Inside each pedestal of a powder mixer, a worm reducer has to stand above its motor. Design what carries it. Measure from the pedestal's middle, x away from the vessel, y along its depth. Four 31.75 mm square posts fill the corners of a 276.8 × 536.8 mm frame. The reducer's feet take M12 bolts at 135 (x) by 180 (y), centred. Its chain pulls up with 3.8 kN at x = 107. A 9.7 mm wide V-belt passes through at y = 120, its strands 146 mm over their outsides. An M10 jack screw passes at (-70, 150), and cables at (-100, 195) in a grommet for a 50 mm hole. A door switch sits at (90, 185) in one pedestal and (90, -185) in the other, on two M4 screws 20 mm apart in y. The motor below leaves no room for a spanner. It's a dry room, and we need 120 a year.

The chain lifts the reducer off-centre, so the two bolts nearest it take most: 3,800/4 + 3,800 × 107/135/2, about 2.5 kN each. With no spanner underneath, the plate itself must hold the threads. I use 12.7 mm mild steel, which gives M12 just over one diameter of thread at under 10 MPa in shear.

It is laser cut, with the M12 and M4 holes drilled and tapped, then welded to the posts and painted with the frame. The outline fills the frame, and its corners are notched with 0.1 mm of play round the posts, so the plate also squares them up.

The belt gets a 176 × 24 mm slot, 15 mm clear at the ends and 7 mm at each side. The jack screw has a 13 mm hole, so it can find its own line. Switch holes at both places let one plate serve either pedestal.

The model, in CadQuery:

```python
"""Shelf."""

import cadquery as cq

PED_W = 280
PED_D = 540
SKIN = 1.52
SEAM = 0.1
FRAME_W, FRAME_D = PED_W - 2 * (SKIN + SEAM), PED_D - 2 * (SKIN + SEAM)
POST = 31.75
SHELF_T = 12.7
SWITCH_AT = (90, 185)
SWITCH_SCREWS = 20
CABLE_X = -100
CABLE_Y = 195
CABLE_HOLE = 50
REDUCER_BOLTS = (135, 180)
JACK_X = -70
JACK_Y = 150
RIM_W = 16
SHOULDER_Y = 112
BELT_Y = SHOULDER_Y + RIM_W / 2
SIDES = (1, -1)

belt_slot = (
    cq.Sketch()
    .push([(0, BELT_Y)])
    .rect(176, RIM_W + 8)
    .reset()
    .vertices()
    .fillet(8)
)

shelf = (
    cq.Workplane("XY")
    .box(FRAME_W, FRAME_D, SHELF_T, centered=(True, True, False))
    .faces(">Z")
    .workplane(origin=(0, 0, SHELF_T))
    .rarray(FRAME_W, FRAME_D, 2, 2)
    .rect(2 * (POST + SEAM), 2 * (POST + SEAM))
    .cutThruAll()
    .placeSketch(belt_slot)
    .cutThruAll()
    .pushPoints([(CABLE_X, CABLE_Y)])
    .hole(CABLE_HOLE)
    .pushPoints([(JACK_X, JACK_Y)])
    .hole(13)
    .rarray(*REDUCER_BOLTS, 2, 2)
    .hole(12)  # M12
    .pushPoints(
        [
            (SWITCH_AT[0], side * SWITCH_AT[1] + end * SWITCH_SCREWS / 2)
            for side in SIDES
            for end in SIDES
        ]
    )
    .hole(4)  # M4
)

result = shelf
```
